- Black corner and side rollers belong to the look of a window-cleaning robot, here copied as the feet of a display figure. These never turn.
- Each stands upright on a flat plastic ledge 8 mm thick, in a notch of the foot's housing. The notch gives a room of Ø20 mm and 10 mm height.
- Fixing: one 2.9 × 13 mm tapping screw from above, into a Ø2.3 mm pilot in the ledge. Its head is Ø5.5 mm and 2.4 mm high, and must not stand out.
- The screw's tip must not come through the ledge.
- Knocks from shoes and from handling; indoors.
- Six a year.

Since the roller never turns, it needs no bearing, only a clamped seat. Black acetal is coloured right through, so a knock leaves no pale chip as it would in paint, and it turns cleanly from rod.

The size follows from the notch: Ø18 mm leaves 1 mm all round, and 9 mm of height leaves 1 mm above. A 2 mm round on the top edge gives it the look of a wheel and softens knocks.

The screw sets the inside. Its head bears 6 mm above the ledge, in a Ø6.5 mm recess 3 mm deep, so the 2.4 mm head disappears. Of the 13 mm screw, 7 mm then enter the 8 mm ledge, and the tip stays inside. The through hole is Ø3.4 mm, so that the thread grips only the ledge.

CAD program (CadQuery, mm):

```python
"""Roller."""

import cadquery as cq

LEAD_IN = 0.5
CLEAR_D = 3.4
ROLLER_D, ROLLER_H, ROLLER_SEAT, ROLLER_RECESS_D = 18, 9, 6, 6.5

roller = (
    cq.Workplane("XY")
    .circle(ROLLER_D / 2)
    .extrude(ROLLER_H)
    .edges("<Z")
    .chamfer(LEAD_IN)
    .edges(">Z")
    .fillet(2)
    .faces(">Z")
    .workplane(origin=(0, 0, ROLLER_H))
    .cboreHole(CLEAR_D, ROLLER_RECESS_D, ROLLER_H - ROLLER_SEAT)
)

result = roller
```
